Eighteen flat coils stand in a ring, 20° apart, and are later cast into a resin stator. The three phases take turns, so each coil but the last three must be connected to the third one after it. Design that connection. Radii are from the generator's axis.

- Coil ends: each lies along the coil's outer face, at radius 291.5 mm, within 21 mm of the coil's centre line. One end is on each side of that line, and the two must not touch.
- The connection passes two coils of other phases, whose corners reach radius 292.1 mm.
- Each phase has its own plane, 5 mm from the next.
- No live metal beyond radius 300 mm.
- Current: 7.2 A continuously, 28 A for a few seconds while braking.
- It must keep its shape while resin flows round it.
- Fifteen per generator, 4,500 a year.

Solid copper wire of 2.4 mm does this in one piece, without a joint of its own, and is stiff enough to stay put in the mould. Its 4.5 mm² carries 7.2 A at 1.6 A/mm² and the braking current at 6.2 A/mm².

Each end is a straight leg of 39 mm that starts 3 mm from the coil's centre line, so the next connection's end is 6 mm away. Some 18 mm of the leg lies against the coil's own end for a soldered lap.

A 20 mm bend then leads into an arc of 295.9 mm radius. There the bare wire passes the other coils' corners with about 2.6 mm between them for resin, and its outside stays at 297.1 mm. Wires in neighbouring planes are also 2.6 mm apart.

All the bends lie in one plane, so the wire is simply bent flat.

The model, in FreeCAD:

```python
"""Coil link. A wire lapped on the end of one coil, led round the stator's rim, and lapped on the start of the next coil of its phase."""

import math

import FreeCAD as App
import Part
from FreeCAD import Vector

MAGNET_R = 230
MAGNET_L = 80
COILS = 18
COIL_LEG = 21.5
WIRE_D = 2.4
WIRE_BEND = 20
WIRE_LEG = 42
WIRE_SIDE = 3
COIL_OUT = MAGNET_R + MAGNET_L / 2 + COIL_LEG
WIRE_LAP_X = COIL_OUT + WIRE_D / 2
WIRE_KNEE = Vector(WIRE_LAP_X - WIRE_BEND, WIRE_LEG, 0)  # the centre of a link's first bend
WIRE_RIM_R = WIRE_KNEE.Length + WIRE_BEND

pitch = 3 * 360 / COILS
half_bend = math.atan2(WIRE_KNEE.y, WIRE_KNEE.x) / 2
bend_mid = WIRE_KNEE + Vector(math.cos(half_bend), math.sin(half_bend), 0) * WIRE_BEND
rim_mid = Vector(math.cos(math.radians(pitch / 2)), math.sin(math.radians(pitch / 2)), 0) * WIRE_RIM_R

near = [
    Vector(WIRE_LAP_X, WIRE_SIDE, 0),
    Vector(WIRE_LAP_X, WIRE_LEG, 0),
    bend_mid,
    WIRE_KNEE * (WIRE_RIM_R / WIRE_KNEE.Length),
]
turn = App.Rotation(Vector(0, 0, 1), pitch)
far = [turn.multVec(Vector(p.x, -p.y, 0)) for p in near]

run = Part.Wire([
    Part.LineSegment(near[0], near[1]).toShape(),
    Part.Arc(near[1], near[2], near[3]).toShape(),
    Part.Arc(near[3], rim_mid, far[3]).toShape(),
    Part.Arc(far[3], far[2], far[1]).toShape(),
    Part.LineSegment(far[1], far[0]).toShape(),
])
profile = Part.Wire([Part.makeCircle(WIRE_D / 2, near[0], Vector(0, 1, 0))])

result = run.makePipeShell([profile], True, False)
Part.show(result)
```
